Unused breaker spaces in a panelboard leave openings in its earthed front plate, with live copper behind. This part shuts one space.
- Datum: the middle of the space, on the plate's face. The plate is 1.5 mm thick.
- The opening's edges are at x = ±29.5. The spaces follow each other at 19.05 mm along y, with no bars between them, and a breaker or another blank may sit on either side.
- Each space has two nicks, 1.8 mm deep and 1.5 mm wide: in the right edge at y = -6, and in the left edge at y = 6.
- It goes in from the front by hand, without tools. It must come out only from behind, once the plate has been taken off.
- It must not slide along the opening and uncover a gap.
- Behind the face, 40 mm are free.
- It must insulate and resist flame; dry rooms.
- 60,000 a year.

At 60,000 a year a snap-in moulding is the cheapest way to shut a space. Flame-retardant polycarbonate insulates, and is tough enough for spring legs.

The cover is 62.5 x 18.8 mm, which leaves 0.25 mm between neighbours. It stands on two narrow feet just outside the opening's edges.

Nothing in the plate but its nicks stops it from sliding along the opening. Two ribs, 1.2 mm thick, therefore run out into them, with 0.15 mm of play on each side and at the end. They also stiffen the cover, which is 1.6 mm thick between its feet.

Each leg is a hairpin, 6 mm wide and 14 mm deep. Its barb reaches 0.8 mm under the plate, with 0.35 mm of play in height. The barb has to spring in by those 0.8 mm, and the hairpin shares that bending between two arms. From the front the barbs are out of reach; from behind, both legs can be pinched.

The model, in build123d:

```python
"""Filler. Shuts one 3/4 in space. Two legs hold it down; two ribs end in the space's nicks, and keep it from shifting along or across the window."""

from math import radians, tan
from build123d import *

UP = (Align.CENTER, Align.CENTER, Align.MIN)
SIDES = (-1, 1)
OVERRUN = 2  # of a cut, past the face that it opens
DRAFT = 0.6
BARB = 0.8
LEDGE_PLAY = 0.35
FACE_T = 1.5
WINDOW_W = 59
NICK, NICK_DY = (1.8, FACE_T), 6
FILLER_L, FILLER_W, FILLER_T, FILLER_CHAMFER = 62.5, 18.8, 2.2, 0.3
FILLER_LEG_X, FILLER_LEG_W, FILLER_LEG_T, FILLER_LEG_H = 22, 6, 1.4, 14
HAIRPIN_GAP, HAIRPIN_LEAN = 1.2, 0.2
BARB_LAND, NIB, NIB_PLAY = 0.8, 1, 0.15
FILLER_RIB_X = (-20, WINDOW_W / 2 + NICK[0] - NIB_PLAY)  # to the floor of a nick
FILLER_RIB_T, FILLER_RIB_H, FILLER_R = 1.2, 4.5, 0.55
FILLER_RECESS_L, FILLER_RECESS_D = WINDOW_W + 0.6, 0.6  # between its two feet


def level(z, sign=1):
    return Plane((0, 0, z), x_dir=(1, 0, 0), z_dir=(0, 0, sign))


def block(xs, ys, z, high, draft=0, mode=Mode.ADD):
    """A wall, pad or pocket between two x and two y, which rises from z (or hangs, if high is negative) with draft."""
    wide, long, lean = abs(xs[1] - xs[0]), abs(ys[1] - ys[0]), abs(high) * tan(radians(draft))
    with Locations((sum(xs) / 2, sum(ys) / 2, z + high / 2)):
        Wedge(wide, abs(high), long, lean, lean, wide - lean, long - lean, rotation=(90 if high > 0 else -90, 0, 0), mode=mode)


def drafted(plan, z, high, angle=DRAFT):
    """What rises from a sketch that lies at z (or hangs, if high is negative), with draft on its sides."""
    with BuildPart() as prism:
        extrude(Pos(0, 0, z) * plan, high, dir=(0, 0, 1))
        draft(prism.faces().filter_by(Plane.XY, reverse=True), level(z, 1 if high > 0 else -1), angle)
    return prism.part


def hollows(edges, low, high):
    """Of these edges, the hollow ones whose middles lie between two heights."""
    return edges.filter_by_position(Axis.Z, low - 0.01, high + 0.01).filter_by(lambda edge: edge.is_interior)


def inside_corners(part, z):
    """The hollow edges that lie at this height."""
    return hollows(part.edges().filter_by(Plane.XY), z, z)


def span(size, middle=0):
    return middle - size / 2, middle + size / 2


def handed(side, pair):
    return side * pair[0], side * pair[1]


def filler_leg():
    """A hairpin that springs out under the window's edge at +x. It is drafted toward +y, for the slide that moulds it."""
    root, t, tip, top = FILLER_LEG_X, FILLER_LEG_T, -FILLER_LEG_H, FILLER_T
    turn, barb, nib, ledge = root + t + HAIRPIN_GAP, WINDOW_W / 2 + BARB, WINDOW_W / 2 - NIB_PLAY, -FACE_T - LEDGE_PLAY
    with BuildSketch() as side:
        Polygon((root, top), (root, tip), (turn + t - HAIRPIN_LEAN, tip), (barb, ledge - BARB_LAND), (barb, ledge), (nib, ledge), (nib, ledge + NIB),
                (nib - NIB, ledge + NIB), (nib - NIB, ledge - NIB), (turn, tip + t), (root + t, tip + t), (root + t, top), align=None)
        fillet(side.vertices().group_by(Axis.Y)[0], t + FILLER_R)
        fillet(side.vertices().sort_by_distance((turn - HAIRPIN_GAP / 2, tip + t))[:2], FILLER_R)
        fillet(side.vertices().sort_by_distance((nib, ledge))[0], 2 * NIB_PLAY)
    with BuildPart() as leg:
        add(Plane.XZ * drafted(side.sketch, FILLER_LEG_W / 2, -FILLER_LEG_W))
        block((0, FILLER_L), span(FILLER_LEG_W), FILLER_RECESS_D, tip - OVERRUN, DRAFT, Mode.INTERSECT)
    return leg.part


under = FILLER_RECESS_D
with BuildPart() as filler:
    Box(FILLER_L, FILLER_W, FILLER_T, align=UP)
    chamfer(filler.edges().group_by(Axis.Z)[-1], FILLER_CHAMFER)
    Box(FILLER_RECESS_L, FILLER_W, under, align=UP, mode=Mode.SUBTRACT)
    for side in SIDES:
        block(handed(side, FILLER_RIB_X), span(FILLER_RIB_T, -side * NICK_DY), under, -FILLER_RIB_H, DRAFT)
        add(Rot(0, 0, 90 - side * 90) * filler_leg())
    fillet(inside_corners(filler, under), FILLER_R)

result = filler.part
```
